Three of these gears go into the first stage of each winch gearbox, so the yearly need is 30,000. Each runs between a sun of 12 teeth, profile shift +0.3, and a fixed ring of 60 teeth, shifted by 0.3 toward its centre, both module 1.5 and 20 degrees, on a carrier pin at 27 mm radius. A lined bush, 12 inside, 14 outside and 10 long, is pressed into the gear and turns on the pin. The carrier leaves 10.4 mm between its plates. The sun brings at most 12 N m, shared by the three gears. At full pull each gear turns on its pin at about 700 rpm, and up to five times as fast without load, in grease.

The tooth count follows from the neighbours: (60 - 12) / 2 = 24. Three gears can be spaced evenly, because (12 + 60) / 3 is a whole number. The sun is shifted out by 0.3, so this gear is shifted in by 0.3, and the centre distance stays at the 27 mm of the pins.

Tooth load is 12 N m / 9 mm / 3 = 444 N from the sun and as much again from the ring, so the bush carries 889 N, or 7.4 MPa. The teeth bend both ways in every turn and need hard flanks: 16MnCr5, turned, hobbed, case-hardened, with the 14 mm bore ground afterwards so that the bush presses in true.

The gear is a plain disc 10 wide, which leaves 0.2 on each side in the carrier and supports the bush over its whole length. From bore to tooth root there is 8.7 mm of steel.

The part in FreeCAD (millimetres):

```python
"""First planet."""

import math
import FreeCAD as App
import Part
from FreeCAD import Vector

MODULE = 1.5
PLANET = 24
SHIFT = 0.3
WIDTH = 10
PIN = 12
PRESSURE_ANGLE = 20
BACKLASH = 0.08


def polar(r, angle):
    return Vector(r * math.cos(math.radians(angle)), r * math.sin(math.radians(angle)), 0)


def flanks(module, teeth, shift=0.0, thinner=BACKLASH, tip=1.0, root=1.25):
    """Points up one involute flank and down the other, for each tooth; the first tooth lies on x."""
    pitch, alpha = module * teeth / 2, math.radians(PRESSURE_ANGLE)
    base, r0, r1 = pitch * math.cos(alpha), pitch + module * (shift - root), pitch + module * (shift + tip)
    half = (module * (math.pi / 2 + 2 * shift * math.tan(alpha)) - thinner) / (2 * pitch) + math.tan(alpha) - alpha
    radii = [r0 + (r1 - r0) * k / 4 for k in range(5)]
    rolls = [math.acos(min(base / r, 1)) for r in radii]
    side = [(r, math.degrees(half - math.tan(a) + a)) for r, a in zip(radii, rolls)]
    return [[polar(r, 360 * k / teeth + way * a) for r, a in side[::-way]] for k in range(teeth) for way in (-1, 1)]


def toothed(sides):
    """The closed outline through these flanks."""
    edges = []
    for side, following in zip(sides, sides[1:] + sides[:1]):
        curve = Part.BSplineCurve()
        curve.interpolate(side)
        edges.append(curve.toShape())
        edges.append(Part.LineSegment(side[-1], following[0]).toShape())
    return Part.Wire(edges)


gear = Part.Face(toothed(flanks(MODULE, PLANET, -SHIFT))).extrude(Vector(0, 0, WIDTH))
result = gear.cut(Part.makeCylinder((PIN + 2) / 2, WIDTH))
Part.show(result)
```
